One link of a metal track for a small robot; 150 of them make a loop.

Datum: the link's own pin axis, and the line of the wheels across the track.
- Hinges to the next link on a free 1.4 mm steel pin; taut pitch 7.7 mm.
- Bends at least 18° a joint round the wheels, and some way backward over obstacles.
- Wheels roll on the inside. Their two discs' outer faces are 10.5 mm either side of the line, and the link must keep the track on them.
- Sprocket discs, 2 mm thick, run from 14 to 16 mm either side. Their teeth push the link and stand 2.9 mm beyond the pins on the tread side; they must not stand out of the tread.
- Pull 76 N at stall.
- Grips steps and carpet.
- A frame plate stands 25 mm inboard of the line.
- 150,000 a year, for dry, gritty floors.

At 150,000 a year with this much detail, the link is a zinc die casting, plated against wear. It parts on the plane of the pins, so a plain two-plate die forms it with 3° of draft, 5° in the windows.

It is 45 mm wide. Five rear knuckles interleave with four front ones, with 0.3 mm between them. Pin holes this long and thin are drilled, 1.6 mm from both sides, with countersunk mouths. They lie 7.52 mm apart; the pins' play brings the taut pitch to 7.72 mm.

Two windows let the teeth right through, and each tooth pushes on the round back of a front knuckle. The full-width grouser is 3.4 mm deep. On the sprocket the teeth reach 3.2 mm midway between a link's pins, so the tips stay about 0.2 mm below the tread. Buttresses carry it round the windows, and 1.2 mm ribs stiffen the tread.

Two tapered horns, reaching 7.4 mm from the pins' plane, stand between wheel discs and sprocket discs, 0.8 mm from the wheels at the root.

The part in build123d (millimetres):

```python
"""Track link."""

from math import cos, radians, sin, tan
from build123d import *

SHEET = 2.0  # thickness of the sprocket discs
PITCH = 7.7
LINK_OUTER, LINK_INNER = -25.0, 20.0
KNUCKLE_R = 1.6
PIN_HOLE, PIN_HOLE_MOUTH, KNUCKLE_PLAY = 1.6, 1.9, 0.3  # drilled and countersunk
HOLE_SHIFT = 0.09  # takes up the pins' play, so that a taut track has the sprocket's pitch
KNUCKLE_SPLITS = (-21.1, -10.9, -6.5, -1.9, 1.9, 6.5, 10.9, 18.0)  # rear and front knuckles take turns
WEB_START = KNUCKLE_R + KNUCKLE_PLAY
GROUSER_W, GROUSER_H = 1.6, 3.4
GROUSER_X = PITCH - WEB_START - GROUSER_W / 2
RIB_W, RIB_H, RIB_YS = 1.2, 2.2, (-23.1, -17.8, -12.4, -8.7, -4.3, 0.0, 4.3, 8.7, 12.4, 19.0)
WINDOW_W = 3.0  # the sprocket's tooth stands right through the link; 3.6 wide at the pins
BUTTRESS_W, BUTTRESS_L = 5.6, 2.4
HORN_Y, HORN_H, HORN_ROOT, HORN_TIP, HORN_R = 12.1, 7.4, (3.6, 1.6), (2.4, 1.0), 1.0  # 0.8 clear of the wheels at the root
DRAFT, INNER_DRAFT = 3, 5
SPROCKET_GAP = 28.0


def polar(r, angle, centre=(0, 0)):
    return centre[0] + r * cos(radians(angle)), centre[1] + r * sin(radians(angle))


def knuckle_bands(row):
    """From and to, across the link, of the rear (0) or front (1) knuckles."""
    edges = [LINK_OUTER - KNUCKLE_PLAY / 2, *KNUCKLE_SPLITS, LINK_INNER + KNUCKLE_PLAY / 2]
    return [(a + KNUCKLE_PLAY / 2, b - KNUCKLE_PLAY / 2) for a, b in zip(edges, edges[1:])][row::2]


WINDOW_YS = [way * (SPROCKET_GAP + SHEET) / 2 for way in (-1, 1)]
PIN_HOLE_XS = (HOLE_SHIFT, PITCH - HOLE_SHIFT)
PIN_HOLE_ENDS = [(bands[0][0], bands[-1][1]) for bands in map(knuckle_bands, (0, 1))]  # the outer faces of each row


def window_cores():
    """The two windows for the sprocket's teeth; each ends at the round back of a front knuckle, which the tooth pushes."""
    pin, lean = (PITCH, 0), GROUSER_H * tan(radians(INNER_DRAFT))
    back, crown = polar(KNUCKLE_R, 180, pin), polar(KNUCKLE_R, 110, pin)
    run_out = polar(1, 20, crown)
    with BuildPart() as cores:
        with BuildSketch(Plane.XY.offset(-GROUSER_H)):
            with Locations([(PITCH, y) for y in WINDOW_YS]):
                Rectangle(2 * PITCH, WINDOW_W)
        extrude(amount=GROUSER_H + HORN_H, taper=-INNER_DRAFT)
        with BuildSketch(Plane.XZ):
            with BuildLine():
                Polyline(crown, run_out, (1, run_out[1]), (1 + 2 * lean, -GROUSER_H), (back[0] - lean, -GROUSER_H), back)
                RadiusArc(back, crown, KNUCKLE_R)
            make_face()
        extrude(amount=-LINK_OUTER, both=True, mode=Mode.INTERSECT)
    return cores.part


def link_casting():
    """Zinc die casting, parted on the plane of its pins."""
    width, middle = LINK_INNER - LINK_OUTER, (LINK_INNER + LINK_OUTER) / 2
    cores = window_cores()
    with BuildPart() as link:
        # Knuckles, drafted both ways from the parting
        with BuildSketch():
            for row, x in enumerate((0, PITCH)):
                for a, b in knuckle_bands(row):
                    with Locations((x, (a + b) / 2)):
                        Rectangle(2 * (PITCH - GROUSER_X), b - a)
        extrude(amount=KNUCKLE_R, both=True, taper=DRAFT)
        with BuildSketch(Plane.XZ):
            with Locations((PITCH / 2, 0)):
                SlotCenterToCenter(PITCH, 2 * KNUCKLE_R)
        extrude(amount=width, both=True, mode=Mode.INTERSECT)
        # The web that the wheels run on, and the grouser
        with BuildSketch():
            with Locations((PITCH / 2, middle)):
                Rectangle(PITCH - 2 * WEB_START, width)
        extrude(amount=KNUCKLE_R, taper=DRAFT)
        with BuildSketch():
            with Locations((GROUSER_X, middle)):
                Rectangle(GROUSER_W, width)
        extrude(amount=-GROUSER_H, taper=DRAFT)
        # Tread ribs
        with BuildSketch():
            with Locations([((WEB_START + GROUSER_X) / 2, y) for y in RIB_YS]):
                Rectangle(GROUSER_X - WEB_START, RIB_W)
        extrude(amount=-RIB_H, taper=DRAFT)
        # Buttresses carry the grouser round the tooth windows
        with BuildSketch():
            with Locations([(GROUSER_X, y) for y in WINDOW_YS]):
                Rectangle(BUTTRESS_L, BUTTRESS_W, align=(Align.MIN, Align.CENTER))
        extrude(amount=-GROUSER_H, taper=DRAFT)
        add(cores, mode=Mode.SUBTRACT)
        # Guide horns, outside the wheels' discs
        for way in (-1, 1):
            for z, size in ((KNUCKLE_R, HORN_ROOT), (HORN_H, HORN_TIP)):
                with BuildSketch(Plane.XY.offset(z)):
                    with Locations((PITCH / 2, way * HORN_Y)):
                        Rectangle(*size)
            loft(ruled=True)
        fillet(link.edges().group_by(Axis.Z)[-1].filter_by(Axis.Y), HORN_R)
    return link.part


casting, r, mouth = link_casting(), PIN_HOLE / 2, PIN_HOLE_MOUTH / 2
with BuildPart() as link:
    add(casting)
    for x, (start, end) in zip(PIN_HOLE_XS, PIN_HOLE_ENDS):
        with BuildSketch():
            with Locations((x, 0)):
                Polygon((0, start), (mouth, start), (r, start + mouth - r), (r, end - mouth + r), (mouth, end), (0, end), align=None)
        revolve(axis=Axis((x, 0, 0), (0, 1, 0)), mode=Mode.SUBTRACT)

result = link.part
```
